- Houses the two bearings of a vertical driving spindle, and comes out downward as one unit with the spindle.
- Datum: underside of a 13 mm aluminium plate with a 36 mm bore on the spindle's axis. The plate may be tapped.
- Bearings: two 6001 (12 x 28 x 8 mm). The lower one's bottom face is 24 mm below the datum; the upper one's top face is level with the plate's top. A 21 mm spacer, 16 mm in diameter, turns between them. The outer rings are bonded in with retaining compound.
- Two sensors pass below the plate, the upper one at 32 mm and the lower one at 74 mm.
- If the head comes down on an obstacle, the spindle is pushed up with 420 N.
- 200 rpm, clean indoor air.
- Needed: 30 a year.

Both bearings must share one axis, so they sit in a single turned sleeve, bored from both ends. It is 37 mm long, which puts the outer faces of the bearings flush with its ends. Each seat is 28.03 mm wide, which leaves room for the retaining compound, and 8 deep, with a shoulder down to 24 mm. That leaves the shoulders 21 mm apart, as long as the spacer, and 4 mm clear all round it.

The upper 13 mm is a 35.95 mm pilot for the plate's bore. Below it, a 58 mm flange, 8 thick, bears on the plate's underside. A push from below then goes from shoulder to flange to plate, and the screws take none of it. On the shoulder, 420 N over 165 mm² is 2.5 MPa.

Four 5.5 mm holes on a 34 mm square take screws from below, so the unit drops out downward. The sensors in its way must be unscrewed first, as the upper one is only 8 mm below the sleeve. The material is 6061, anodised black with the fits masked.

The part in FreeCAD (millimetres):

```python
"""Bearing cartridge. Its lower end lies on z = 0, and the plate's underside on z = 24."""

import FreeCAD as App
import Part
from FreeCAD import Vector

CLEAR = {3: 3.4, 4: 4.5, 5: 5.5, 6: 6.6, 8: 9, 10: 11}
PLATE = 13
BEARING_D = 28
BEARING_W = 8
CARTRIDGE_D, CARTRIDGE_L, FLANGE_D, FLANGE_T, CARTRIDGE_BORE = 36, 37, 58, 8, 24
FLANGE_HOLES = [(x, y) for x in (-17, 17) for y in (-17, 17)]


def drill(shape, d, depth, points):
    """Holes from points along z."""
    return shape.cut([Part.makeCylinder(d / 2, depth, Vector(x, y, 0)) for x, y in points])


def turned(profile):
    """A profile of (diameter, z), revolved about z."""
    points = [Vector(d / 2, 0, z) for d, z in profile]
    face = Part.Face(Part.makePolygon(points + points[:1]))
    return face.revolve(Vector(0, 0, 0), Vector(0, 0, 1), 360)


def cartridge_outside():
    seat, pilot = CARTRIDGE_L - PLATE, CARTRIDGE_D - 0.05
    return [(CARTRIDGE_D - 1, 0), (CARTRIDGE_D, 0.5), (CARTRIDGE_D, seat - FLANGE_T), (FLANGE_D, seat - FLANGE_T), (FLANGE_D, seat),
            (pilot, seat), (pilot, CARTRIDGE_L - 0.5), (pilot - 1, CARTRIDGE_L)]


def cartridge_inside():
    seat = BEARING_D + 0.03  # 6001, 28 F7
    half = [(seat + 1, 0), (seat, 0.5), (seat, BEARING_W), (CARTRIDGE_BORE, BEARING_W)]
    return half + [(d, CARTRIDGE_L - z) for d, z in half[::-1]]


cartridge = turned(cartridge_outside() + cartridge_inside()[::-1])
cartridge = drill(cartridge, CLEAR[5], CARTRIDGE_L, FLANGE_HOLES)

result = cartridge
Part.show(result)
```
